We need 800 of these a year, two per machine. The rail joins the upper and lower sheet-steel shells of a bench instrument along one side, and shows as a band between them. One piece must serve left and right.

Measure y from the housing's front face and z from the middle of the gap between the shells. The shell edges stand at z ±4.5. Their M5 × 10 button screws pass through 1.5 mm sheet at y 48 and 287, z ±14.5. An ear of the front panel, also 1.5 mm thick, lies on the rail in the gap. It is flat from y 7 and takes an M4 × 8 screw at y 18, z 0. The rear panel's inner face is at y 329.5. A power supply stands 17 mm inboard of the shell.

If someone lifts the 20 kg machine by its upper shell, each rail carries about 100 N. Indoor use, wiped with ethanol.

A plain flat bar does this job, so I saw it from 50 × 8 mm 6063-T6 and drill and tap it; it needs no tool of its own. The bar is 321 mm long and starts at y 7, just where the panel's ear becomes flat, and ends 1.5 mm short of the rear panel.

With 8 mm of thickness the M5 threads run right through, and 100 N over two screws is little for them. The 50 mm height puts 20.5 mm of rail behind each shell, so the screws sit 10 mm from the shell's edge and 10.5 mm from the rail's.

All holes go through and lie evenly about the middle height. Turned over, the same bar therefore fits the other side. It is painted blue, since the band stays in view.

CAD program (CadQuery, mm):

```python
"""Side rail. Here x runs along the bar from its mid-length, which is the brief's y 167.5; y counts from the middle height, and z from the inner face outward."""

import cadquery as cq

SIDES = (-1, 1)  # a row of shell screws on each side of the middle height
DEPTH = 335
RAIL_H = 50
RAIL_T = 8
RAIL_END = 7
SHELL_SCREW_Y, SHELL_SCREW_RISE = (48, DEPTH - 48), 14.5
RAIL_SCREW_Y = 18
RAIL_HOLES = [(y - DEPTH / 2, s * SHELL_SCREW_RISE) for y in SHELL_SCREW_Y for s in SIDES]
EAR_HOLE = (RAIL_SCREW_Y - DEPTH / 2, 0)

result = (
    cq.Workplane("XY")
    .box(DEPTH - 2 * RAIL_END, RAIL_H, RAIL_T, centered=(True, True, False))
    .faces(">Z")
    .workplane(origin=(0, 0, RAIL_T))
    .pushPoints(RAIL_HOLES)
    .hole(5)
    .faces(">Z")
    .workplane(origin=(0, 0, RAIL_T))
    .pushPoints([EAR_HOLE])
    .hole(4)
)
```
